Behind the thin lower end panel of a driverless vehicle, something must take a 3,000 N blow on the bumper, anywhere within 230 mm of the centreline, and pass it to the frame. It also carries a 0.6 kg safety scanner. Measured back from the panel's inner face: two upright 5 mm struts of the frame stand on it 105 mm either side of the centreline, their feet running from 9 to 96 mm. The scanner stands on top, its case centred at 67 mm, held by four M5 screws from below at 47 and 87 mm, 30 mm either side. A floor sensor begins at 116 mm. The underside must stay 20 mm clear of the floor. Indoor use, 240 a year.

Lying flat, a plate meets the blow edge-on and is stiff where it needs to be. It is laser-cut from 5 mm S235, 480 mm long and 62 mm deep, and welded to the struts. Its front edge lies 2 mm behind the panel.

A blow 230 mm off centre acts 125 mm outside a strut: 3,000 N × 125 mm = 375 N m on 5 × 62² / 6 = 3,200 mm³, or 117 MPa. Beyond the struts the bending falls off, so the ends taper to 20 mm.

The front pair of scanner screws falls within the beam. For the rear pair a seat 76 mm wide reaches back to 95 mm, still 21 mm short of the floor sensor. The four holes are 5.5 mm.

The model, in FreeCAD:

```python
"""Bumper beam. Lies 2 behind the lower end panel, and takes a blow on the bumper into the frame; the scanner stands on the seat at its back.

x = 0 is the vehicle's middle, and the panel's inner face lies at x = -401; z = 0 is the beam's underside.
"""

import FreeCAD as App
import Part
from FreeCAD import Vector

END_X = 402.5
SKIN = 1.5
INNER_X = END_X - SKIN
SLOT_X = 334
SCANNER_X = SLOT_X
SCANNER_FEET = (40, 60)
BEAM_X = (2 - INNER_X, -337)
BEAM_Y = 240
BEAM_T = 5
BEAM_END_W = 20
BEAM_SEAT = (56, 76)
STRUT_Y = 105
CLEAR = {3: 3.4, 4: 4.5, 5: 5.5, 6: 6.6, 8: 9, 10: 11, 12: 13.5}


def grid(across, high, centre=(0, 0)):
    """The four corners of a rectangular hole pattern."""
    return [(centre[0] + i * across / 2, centre[1] + j * high / 2) for i in (-1, 1) for j in (-1, 1)]


def holes(shape, d, span, points=((0, 0),)):
    """Cut round holes over a span of z, at points given in x and y."""
    return shape.cut([Part.makeCylinder(d / 2, span[1] - span[0], Vector(x, y, span[0])) for x, y in points])


def upright(shape):
    """The edges that run along z."""
    return [e for e in shape.Edges if e.BoundBox.ZLength > BEAM_T / 2]


SCANNER_SCREWS = grid(*SCANNER_FEET, (-SCANNER_X, 0))

nose, back = BEAM_X
half = [(nose, BEAM_Y), (nose + BEAM_END_W, BEAM_Y), (back, STRUT_Y + 10)]
outline = [Vector(x, -y, 0) for x, y in half] + [Vector(x, y, 0) for x, y in reversed(half)]
beam = Part.Face(Part.makePolygon(outline + outline[:1])).extrude(Vector(0, 0, BEAM_T))
beam = beam.makeFillet(4, upright(beam))

seat = Part.makeBox(*BEAM_SEAT, BEAM_T, Vector(-SCANNER_X - BEAM_SEAT[0] / 2, -BEAM_SEAT[1] / 2, 0))
seat = seat.makeFillet(4, upright(seat))
beam = beam.fuse(seat).removeSplitter()

# the two inner corners where the seat meets the beam's back
corners = [
    e for e in upright(beam)
    if abs(e.CenterOfMass.x - back) < 0.01 and abs(abs(e.CenterOfMass.y) - BEAM_SEAT[1] / 2) < 0.01
]
beam = beam.makeFillet(4, corners)
beam = holes(beam, CLEAR[5], (0, BEAM_T), SCANNER_SCREWS)

result = beam
Part.show(result)
```
